Six arm sockets in a drone's body are tied together by one member above them and another below; this is the one below. The datum is the centre of the rotor circle, with the nose toward -x. The sockets lie at 30, 90, 150, 210, 270 and 330 degrees, and each offers a flat underside, 9 mm wide from radius 113 to 146, to be bonded with epoxy, with M3 threads at radii 119 and 141. Eight M3 spacers reach up to the other member from (±30, ±73) and (±68, ±73); the four at ±30 also hold brackets that carry the battery, the undercarriage and the payload, which at full thrust pull down with about 150 N in all. A 110 x 100 mm circuit board, centred on the datum, and a battery 168 x 80 mm, centred at x = -6, must pass through from above. At full thrust each socket pulls outward with about 810 N in the plane of this part. It works in damp air, and mass matters. Build rate: 80 a year.

Nearly all the load lies in the plane of the part, so a flat sheet is enough: 2 mm 6061-T6, laser cut and anodised against the damp. Six outward pulls of 810 N put about 810 N of tension into the ring between sockets. At the spacer holes at x = ±68 the strip is some 23 mm wide net of the hole, which makes 810 / (23 x 2) = 18 MPa; the bar across the nose is only 20 mm wide, which makes 20 MPa. Bending comes on top, because the ring isn't round, and is the greater part: the middle of the nose bar lies 17 mm outside the straight line between its two sockets' screws, which makes 810 x 17 / (2 x 20² / 6) = 103 MPa, so 123 MPa in all. The strips between the side and aft sockets bend a little more: at x = 50 they are 24 mm wide and lie 27 mm inside the line between the screws, which makes 810 x 27 / (2 x 24² / 6) = 114 MPa, and with 17 MPa of tension 131 MPa. The brackets' 150 N bends the sheet out of its plane. The spacers make the member above take half, which leaves 19 N at each of the four, 73 mm along the strip from the screws of the fore and aft sockets: 19 x 73 / (25 x 2² / 6) = 83 MPa. Even if both peaks met in one place, their 214 MPa would stay below the yield of 240 MPa. The middle is open for 116 mm across and from x = -120 to 92, so board and battery drop through. The outline widens to 145.5 mm at the two side sockets to reach their outer screws, and has a window inboard of each. Corners are rounded to 3 mm so that no crack starts there. The twenty screw holes are 3.4 mm, which takes up small errors between the sockets. Screws in such holes can slip, so epoxy on the sockets' flats takes the pull: 810 N on some 270 mm² makes 3 MPa.

The model, in CadQuery:

```python
"""Lower ring."""

import math
import cadquery as cq

BEARINGS = [210, 270, 330, 30, 90, 150]  # rotors 1 to 6; the odd ones turn clockwise
SOCKET_SCREWS = (119, 141)
FRAME_T, CORNER_R = 2, 3
RING_FLANK = [(-129, 66), (-122, 79), (-60, 86), (-24, 102), (-8, 145.5), (8, 145.5), (22, 102), (50, 82), (95, 77), (112, 72), (122, 79), (129, 66)]
LOWER_RING = [(-140, 36), *RING_FLANK, (114, 28)]
RING_HOLE_FLANK = [(-120, 38), (-98, 44), (-75, 58), (55, 58), (84, 48), (92, 30)]
WING_WINDOW = [(-20, 82), (18, 82), (8, 108), (-9, 108)]
POST_X = 30
SPACER_X, SPACER_Y = 68, 73
SPACERS = [(i * x, j * SPACER_Y) for x in (POST_X, SPACER_X) for j in (1, -1) for i in (-1, 1)]  # the first four stand on the wall brackets
M3_CLEAR = 3.4


def both_sides(half):
    """The corners of an outline that is symmetric about the x axis, anticlockwise."""
    return [(x, -y) for x, y in half] + [(x, y) for x, y in reversed(half) if y]


SOCKET_HOLES = [(r * math.cos(math.radians(b)), r * math.sin(math.radians(b))) for b in BEARINGS for r in SOCKET_SCREWS]


def frame_ring(outline, hole):
    return (
        cq.Workplane("XY")
        .polyline(both_sides(outline)).close()
        .polyline(both_sides(hole)).close()
        .polyline(WING_WINDOW).close()
        .polyline([(x, -y) for x, y in WING_WINDOW]).close()
        .extrude(FRAME_T)
        .edges("|Z").fillet(CORNER_R)
        .faces(">Z").workplane(origin=(0, 0, 0))
        .pushPoints(SOCKET_HOLES + SPACERS)
        .hole(M3_CLEAR)
    )


result = frame_ring(LOWER_RING, RING_HOLE_FLANK)
```
